A full welding-wire spool turns on a hub, and the hub turns on this fixed stub. Each machine has two, so 24 a year.

Distances are from the face of the arm that carries it:

- An aluminium flange is screwed to the arm. It has a 20 mm bore up to 20, and a recess of 25.2 diameter, 4 deep, against the arm. The stub must not turn or pull out of it.
- A friction washer fills 20 to 23.
- The plastic hub has a 20.1 bore from 23 to 82.
- Beyond it come a washer with 10.5 bore, a spring of 14 inside, 24 long when fitted, a second washer and an M10 lock nut. They press the hub on the friction washer, and must go on doing so as it wears. The stack ends at 122.
- Load: 160 N across the axis at 99.
- Workshop air; it runs dry.

Wear decides the main length. The running part stops at 80, 2 short of the hub's floor at 82, so the spring's washer bears on the hub and not on the stub until 2 of the friction washer's 3 mm have worn away. After that it lands on the stub and the spool runs without drag, so as drawn the stub misses the need to keep the hub pressed as the friction washer wears. The running part must end at 78, 4 short of the hub's floor, which still leaves 1 mm when all 3 have worn away. On a stub made to 80, the friction washer must be changed before it is down to 1 mm.

The load sits at 99, outside the running part, and bends the stub where it leaves the flange: 160 x 79 = 12.6 N m. On 19.9 mm that is about 16 MPa, so strength is no issue and the hub's bore sets the diameter.

A head of 24.8, 3.8 thick, lies in the flange's recess and is trapped by the arm, so the stub can't pull out. Behind it, 16 mm of 20.04 diameter is pressed into the flange and can't turn. The end is a 10 mm stem to 126, threaded for the nut.

I turn it from 303 stainless bar: it machines freely, needs no coating that would wear off, and doesn't rust under a dry hub. A centre hole supports the long stem.

The model, in OpenSCAD:

```openscad
// Spool axle.

$fn = 96;

CENTRE_R = 1.75;  // a 60 degree centre hole
CENTRE_DEEP = 3.03;
FLANGE_L = 20;
AXLE_D = 20;
AXLE_L = 80;
AXLE_STEM = 126;

press = AXLE_D / 2 + 0.02;
run = AXLE_D / 2 - 0.05;

// A turned piece's half section through [radius, z].
module half_section() {
    polygon([
        [0, 0.2],
        [12.4 - 0.4, 0.2], [12.4, 0.2 + 0.4],
        [12.4, 4],
        [press, 4],
        [press, FLANGE_L],
        [run, FLANGE_L + 0.5],
        [run, AXLE_L - 1], [run - 1, AXLE_L],
        [5, AXLE_L],
        [5, AXLE_STEM - 1], [5 - 1, AXLE_STEM],
        [CENTRE_R, AXLE_STEM],
        [0, AXLE_STEM - CENTRE_DEEP]
    ]);
}

rotate_extrude() half_section();
```
